One pole of a breaker is switched on and off by this part, which turns through 90 degrees under a finger force of up to 20 N. It runs on a moulded tube that tapers from 5.9 mm at the case floor to 5.4 mm at 23 mm height; the tube's axis is the datum, and the case's front face lies 4.5 mm ahead of it, with a round opening of 16.6 mm. A steel link, 1.2 mm thick with a 2.6 mm hole, lies 21.4 mm above the floor and must be driven 6.5 mm from the axis. Next to the floor, a return spring of 10.3 mm outer and 9.3 mm inner diameter surrounds the tube. One leg of it, held by the case, reaches 11 mm from the axis, 0.5 mm above the floor; the other, 2.7 mm above the floor, reaches 7.7 mm and must push the part to off. In both end positions a locking bolt 3 mm thick, 7 to 15 mm above the floor, must be able to enter to 5.9 mm from the axis. It comes from the side, parallel to the front face, with its middle 1.2 mm ahead of the axis. Production is 300,000 a year.

I make it a drum with a grip and a crank stud in one moulding of flame-retardant PA6-GF30.

The drum is 16 mm across and 21 mm long. Solid, it would sink and warp, so it is cored from both ends, with a 1.6 mm web between and an outer wall of about 1.5 mm. The lower core also houses the return spring. Over its lower 17 mm the bore tapers like the tube, so the play there stays at about 0.2 mm.

The grip stands 45 degrees off the front in either position and reaches about 21.5 mm from the axis. It is 11 mm wide and 3.6 mm thick at the root, where 20 N at the tip, 13.5 mm out, makes about 11 MPa.

A 2.5 mm stud at 6.5 mm radius drives the link; a 3.6 mm post carries it through the cored end. Two notches 3.8 mm wide, 90 degrees apart, receive the bolt, so between the end positions it meets the drum's wall.

CAD program (OpenSCAD, mm):

```openscad
// Handle. Turns on the case's tube; its crank stud drives the link.
// Drawn switched on: the tube's axis is x = y = 0, the front lies toward +y, and the case floor is at z = 2

$fn = 96;

function polar(radius, angle, origin = [0, 0]) = origin + radius * [cos(angle), sin(angle)];

FLOOR = 2;
DRAFT = 0.6;
TUBE_D = 5.4;
HANDLE = [39.5, 97.5];
LEVER_Z = [21.2, 23.2];
LINK_Z = [23.4, 24.6];
THROW = 90;
DRUM_D = 16;
GRIP_ANGLE = 45;
GRIP_Z = [8, 19];
STUD_D = 2.5;
CRANK = polar(6.5, -99);
CURL_R = 4.9;
CURL_WIRE = 0.5;
CURL_START = 225;
CURL_TURN = 1320;
BOLT_Y = [97.2, 100.2];

low = FLOOR + 0.2;
part = GRIP_Z[1];
top = LEVER_Z[1];
r = DRUM_D / 2;
eps = 0.01;

// How far a wall leans in over a height
function taper(height) = abs(height) * tan(DRAFT);

function left(heading) = [-sin(heading), cos(heading)];

function heading(from, to) = atan2(to[1] - from[1], to[0] - from[0]);

// A flat shape through its counterclockwise corners, [x, y] or [x, y, radius], with its sides moved in by inset
function shape(corners, inset = 0, steps = 12) = [
    for (i = [0 : len(corners) - 1])
        let (
            n = len(corners),
            c = corners[i],
            p = [c[0], c[1]],
            radius = len(c) > 2 ? c[2] : 0,
            a = heading(corners[(i + n - 1) % n], c),
            b = heading(c, corners[(i + 1) % n]),
            turn = (b - a + 540) % 360 - 180,
            miter = (left(a) + left(b)) / (1 + cos(turn)),
            bend = sign(turn) * radius
        )
        each radius == 0
            ? [p + inset * miter]
            : [for (k = [0 : steps]) p + bend * miter + (inset - bend) * left(a + turn * k / steps)]
];

function rect(x0, x1, y0, y1) = [[x0, y0], [x1, y0], [x1, y1], [x0, y1]];

// Extrudes a flat shape from one height to another; it narrows on the way by the draft.
// The shape is a strip: its first corners lie across from its last ones
module pad(corners, start, end) {
    n = len(shape(corners));
    strip = [
        for (i = [0 : n / 2 - 2])
            each [[i, i + 1, n - 2 - i], [i, n - 2 - i, n - 1 - i]]
    ];
    polyhedron(
        points = [
            for (z = [min(start, end), max(start, end)])
                for (p = shape(corners, taper(z - start))) [p[0], p[1], z]
        ],
        faces = [
            each strip,
            for (t = strip) [n + t[2], n + t[1], n + t[0]],
            for (i = [0 : n - 1])
                let (j = (i + 1) % n)
                each [[i, n + i, n + j], [i, n + j, j]]
        ]
    );
}

// Drum and hub, joined by a web, with the bore for the tube
module drum() {
    web = part - 1.6;
    outer = (DRUM_D - 3) / 2;
    hub = 8.4 / 2;
    bore_low = (TUBE_D + 0.7) / 2;
    bore_top = (TUBE_D + 0.4) / 2;
    rotate_extrude()
        polygon([
            [r - taper(part - low), low],
            [r, part],
            [r - taper(top - part), top],
            // upper pocket
            [outer, top],
            [outer - taper(top - part), part],
            [hub + taper(top - part), part],
            [hub, top],
            // bore
            [bore_top, top],
            [bore_top - taper(top - part), part],
            [bore_low - taper(part - low), part],
            [bore_low, low],
            // lower pocket
            [hub, low],
            [hub + taper(web - low), web],
            [outer - taper(web - low), web],
            [outer, low]
        ]);
}

module grip() {
    rotate(GRIP_ANGLE)
        pad([[7, -1.8], [12, -1.8, 12], [21.8, 0.9, 1], [20.8, 4.4, 1], [11.5, 1.8, 8], [7, 1.8]],
            part, GRIP_Z[0]);
}

module crank() {
    translate([CRANK[0], CRANK[1], part]) {
        cylinder(h = top - part, r1 = 3.6 / 2, r2 = 3.6 / 2 - taper(top - part));
        cylinder(h = LINK_Z[1] + 0.2 - part, d = STUD_D);
    }
}

// Room for the bolt at both ends of the throw
module bolt_pockets() {
    for (turn = [0, THROW])
        rotate(-turn)
            pad(rect(5, r + 1, BOLT_Y[0] - HANDLE[1] - 0.4, BOLT_Y[1] - HANDLE[1] + 0.4),
                low - eps, part - 1.6);
}

// Opening for the return spring's legs, with the face that one of them pushes
module curl_pocket() {
    abut = CURL_START - CURL_TURN;
    wire_x = CURL_R + CURL_WIRE / 2;
    translate([0, 0, low - eps])
        rotate(abut)
            linear_extrude(2.9 + eps)
                polygon([[wire_x, -2], [wire_x, -9], [-9, -9], [-9, 2], [-5.3, 1.2], [-4, -3.6], [0, -5.4]]);
}

difference() {
    union() {
        drum();
        grip();
        crank();
    }
    bolt_pockets();
    curl_pocket();
}
```
